Between the live head of a sputter gun and its earthed steel base we need an insulating ring. It sees up to 1,000 V DC, or 300 W at 13.56 MHz. Four guns a system make 80 rings a year.

The head's underside is a plain Ø66 mm plate. From it, live water stubs and a terminal hang down into the ring, up to 12 mm long and within 12 mm of the axis. They must end inside the ring. The base is Ø70, with a Ø34 recess in the middle and its own O-ring, 48.5 × 1.5 mm, in its top face. The same size of O-ring must seal the head. Three M3 screws on Ø59 pull the head to the base; each stands in a ceramic sleeve of Ø4.5 that reaches 4 mm below the plate.

An earthed shield of Ø70 bore surrounds it all. Inside the ring is air, outside it high vacuum, baked at 120 °C. The head is water-cooled.

The ring must insulate, seal against vacuum and bear the pull of three screws. PEEK does all three: it gives off little gas, stands the 120 °C bake, and can be turned and grooved like metal, which a hard ceramic cannot.

It is 13 mm thick, because the live stubs are 12 mm long and so end 1 mm above the base. That also puts 13 mm of surface between the live head and the earthed base. The way is shorter at the screws, which are earthed too: 4 mm down the sleeve and 0.75 mm across its end to the screw, 4.75 mm in all. At 1,000 V that is about 210 V per millimetre, which a clean surface in high vacuum holds with ease. While the gun sputters there is argon round it, at about 1 Pa. Over 4.75 mm that makes 0.005 Pa·m, and argon strikes most easily near 1 Pa·m, so the way is far too short for a discharge. The bore of Ø34 matches the base's recess and leaves 5 mm round the live parts. The outside is Ø66, flush with the head, and stays 2 mm clear of the shield.

Only the upper face has an O-ring groove, as the head is plain and the base brings its own. It starts at Ø48.5 and is 1.125 mm deep, which squeezes the 1.5 mm cord by 25%.

The screw holes are Ø4.6, to take the sleeves. They lie outside the O-rings, in the vacuum, so the screws need no seals.

The model, in build123d:

```python
"""Gun insulator, drawn at its height on the gun's axis: it lies on the base at z = 36, and the head lies on it at z = 49."""

import math
from build123d import *

def sin(angle):
    return math.sin(math.radians(angle))


def cos(angle):
    return math.cos(math.radians(angle))


def polar(r, angle):
    return (r * cos(angle), r * sin(angle))


def circle_of(d, count, start=0):
    return [polar(d / 2, start + 360 * k / count) for k in range(count)]


INSULATOR_Z = 36
YOKE_Z = 49
CATHODE_D = 66
CATHODE_RING = (48.5, 1.5)
CATHODE_SCREWS = circle_of(59, 3, 60)
SLEEVE_D = 4.5
CENTRE = ((0, 0),)
CUT = Mode.SUBTRACT


def sketch_plane(axis, level):
    """The sketch's coordinates are (y, z) along "x", (x, z) along "y" and (x, y) along "z"; axis may be a plane."""
    if isinstance(axis, Plane):
        return axis.offset(level), axis.z_dir
    return {"x": (Plane.YZ.offset(level), (1, 0, 0)), "y": (Plane.XZ.offset(-level), (0, 1, 0)), "z": (Plane.XY.offset(level), (0, 0, 1))}[axis]


def boss(d, start, end, at=CENTRE, axis="z", mode=Mode.ADD, bore=0):
    plane, way = sketch_plane(axis, start)
    with BuildSketch(plane) as sketch:
        with Locations(*at):
            Circle(d / 2)
            if bore:
                Circle(bore / 2, mode=CUT)
    extrude(sketch.sketch, amount=end - start, dir=way, mode=mode)


def holes(d, start, end, at=CENTRE, axis="z"):
    boss(d, start, end, at, axis, CUT)


def turned(profile, mode=Mode.ADD, at=Location()):
    """A profile of (radius, z), revolved about the z axis of at."""
    frame = Plane(at)
    with BuildSketch(Plane(frame.origin, frame.x_dir, -frame.y_dir)) as sketch:
        Polygon(*profile, align=None)
    revolve(sketch.sketch, Axis(frame.origin, frame.z_dir), mode=mode)


def disc(d, start, end, bore=0, edge=0.5):
    """A turned disc or ring with broken outer edges."""
    r = d / 2
    turned([(bore / 2, start), (r - edge, start), (r, start + edge), (r, end - edge), (r - edge, end), (bore / 2, end)])


def ring_groove(ring, at=Location(), squeeze=0.25):
    """A face groove for an O-ring (bore, cord); the ring lies against its inner wall."""
    bore, cord = ring
    boss(bore + 2.6 * cord, (squeeze - 1) * cord, 0, axis=Plane(at), mode=CUT, bore=bore)


with BuildPart() as piece:
    disc(CATHODE_D, INSULATOR_Z, YOKE_Z, 34)
    ring_groove(CATHODE_RING, Pos(0, 0, YOKE_Z))
    holes(SLEEVE_D + 0.1, INSULATOR_Z, YOKE_Z, CATHODE_SCREWS)

result = piece.part
```
